- Holds the lip seal where a hob spindle leaves its gear case, at both ends of the spindle.
- Datum: the case's milled outer face, on the spindle's axis.
- Case: bearing bore 180. The bearing's outer ring sits against a shoulder further in and needs no support from outside.
- Seal: 130 x 160 x 12, running on a 130 journal at up to 150 rpm.
- Room outward: at the rear a lock nut of 130 diameter turns from 20 onward. At the front the spindle's nose ends at 25, and the arbor's flange turns beyond it.
- With the spindle level, oil stands 85 above its axis. Chips and cutting oil strike the outside.
- Two per machine, 12 a year.

Since the bearing is held elsewhere, the cap carries only a seal, and one flat ring serves both ends. At 12 a year it is turned from C45 bar, drilled and blackened.

It is 19 thick, which leaves 1 to the rear lock nut. The seal's seat is 16 deep. The remaining 3 mm lip, bored 131, stops the seal from coming out and leaves chips a gap of only 0.5 round the journal.

With 240 outside, the ring covers 30 of the case's face round the 180 bore. That land takes flange sealant and four M8 screws on a 210 circle. Their heads are sunk 1 below the surface, so nothing stands out toward the turning parts.

There is no spigot. The fitter has to centre the cap on the journal before he tightens the screws; the play in the 9 mm holes allows it.

The part in CadQuery (millimetres):

```python
"""Spindle cap."""

import cadquery as cq

CLEAR = {4: 4.5, 5: 5.5, 6: 6.6, 8: 9, 10: 11, 12: 13.5, 16: 17.5, 20: 22, 24: 26, 30: 33}  # ISO 273
CAP_HEAD = {4: (7, 3), 5: (8.5, 4), 6: (10, 5), 8: (13, 6), 10: (16, 8), 12: (18, 10), 16: (24, 14), 20: (30, 17), 24: (36, 19), 30: (45, 22)}  # ISO 4762: head, key
LEAD_IN = 1
SEALS = {"table": (710, 760, 20), "worm": (70, 125, 12), "cutter": (115, 140, 12), "input": (80, 110, 10), "spindle": (130, 160, 12), "shift": (50, 80, 8)}  # DIN 3760: shaft, bore, width
SPINDLE_CAP_T = 19

shaft_d, seal_d, _ = SEALS["spindle"]
seal_depth = SPINDLE_CAP_T - 3

cap = (
    cq.Workplane("XY")
    .circle(240 / 2)
    .circle((shaft_d + 1) / 2)
    .extrude(SPINDLE_CAP_T)
    .cut(cq.Workplane("XY").circle(seal_d / 2).extrude(seal_depth))
)

# Lead-ins on every circular edge but the inner corner of the seal seat
cap = (
    cap.edges("%CIRCLE")
    .filter(lambda e: not (abs(e.radius() - seal_d / 2) < 1e-3 and abs(e.Center().z - seal_depth) < 1e-3))
    .chamfer(LEAD_IN)
)

# Clearance holes under screws, with counterbores for the sunk heads
cap = (
    cap.faces(">Z")
    .workplane(origin=(0, 0, 0))
    .polarArray(210 / 2, 45, 360, 4)
    .cboreHole(CLEAR[8], CAP_HEAD[8][0] + 2, SPINDLE_CAP_T - 10)
)

result = cap
```
